- Closes one end of a servo motor's magnet rotor: holds the core's sheets together, supports the edge of the magnets' glass-fibre bandage, and gives metal to drill away for balance.
- Datum: shaft axis; angles from the first rod.
- Shaft seat Ø24.06; only the core grips it.
- Four Ø3 tie rods at R17, from 0° in steps of 90°, riveted against the plate with heads Ø5.2.
- Magnets end beside the plate and reach R25.2. The bandage is 0.3 thick and runs 2 past the core, onto the plate's rim.
- A ring of bore 45 later covers the plate's outer edge.
- Stator bore Ø52; 6,000 rpm.
- Must not short the magnets' flux. 40,000 a year.

Steel would bridge the magnets' ends, and aluminium gives little mass to drill away. Brass C260 is non-magnetic and heavy, and stamps cleanly as a flat disc.

The disc is 3 mm thick, so the bandage's 2 mm lap ends on its rim. Its Ø49.4 rim lies 0.5 mm below the magnets' crowns. The bandage steps down onto it there, and the ring that covers the edge gains room inside the stator bore.

The 24.2 mm bore clears the shaft seat. The rods pass through 3.1 mm holes.

Balancing holes are 5 mm across at R19.5, which keeps them inside the covering ring's bore. One drilled right through removes 59 mm³, 0.5 g, or about 10 g mm. The hole at 45° is a shallow one, for a small correction.

The part in CadQuery (millimetres):

```python
"""Rotor end plate. Its rim carries the bandage's edge."""

import math
import cadquery as cq

ROD_R = 17
ROD_HOLE = 3.1
PLATE_D, PLATE_T, PLATE_BORE = 49.4, 3, 24.2
BALANCE_R, BALANCE_D, BALANCE_DEPTH = 19.5, 5, 0.3  # drilled through, a hole takes off 10 g mm, and four fit between two rods; grade G2.5 leaves 5


def polar(r, angle):
    return r * math.cos(math.radians(angle)), r * math.sin(math.radians(angle))


BALANCE_AT = polar(BALANCE_R, 45)


def point_of(d):
    return d / 2 / math.tan(math.radians(59))


def drilled_hole(d, depth):
    """A blind hole below z = 0, with the drill's point."""
    return (
        cq.Workplane("XZ")
        .polyline([(0, 0), (d / 2, 0), (d / 2, -depth), (0, -depth - point_of(d))])
        .close()
        .revolve(360, (0, 0), (0, 1))
    )


plate = (
    cq.Workplane("XY")
    .circle(PLATE_D / 2)
    .circle(PLATE_BORE / 2)
    .polarArray(ROD_R, 0, 360, 4)
    .circle(ROD_HOLE / 2)
    .extrude(PLATE_T)
    .cut(drilled_hole(BALANCE_D, BALANCE_DEPTH).translate((*BALANCE_AT, PLATE_T)))
)

result = plate
```
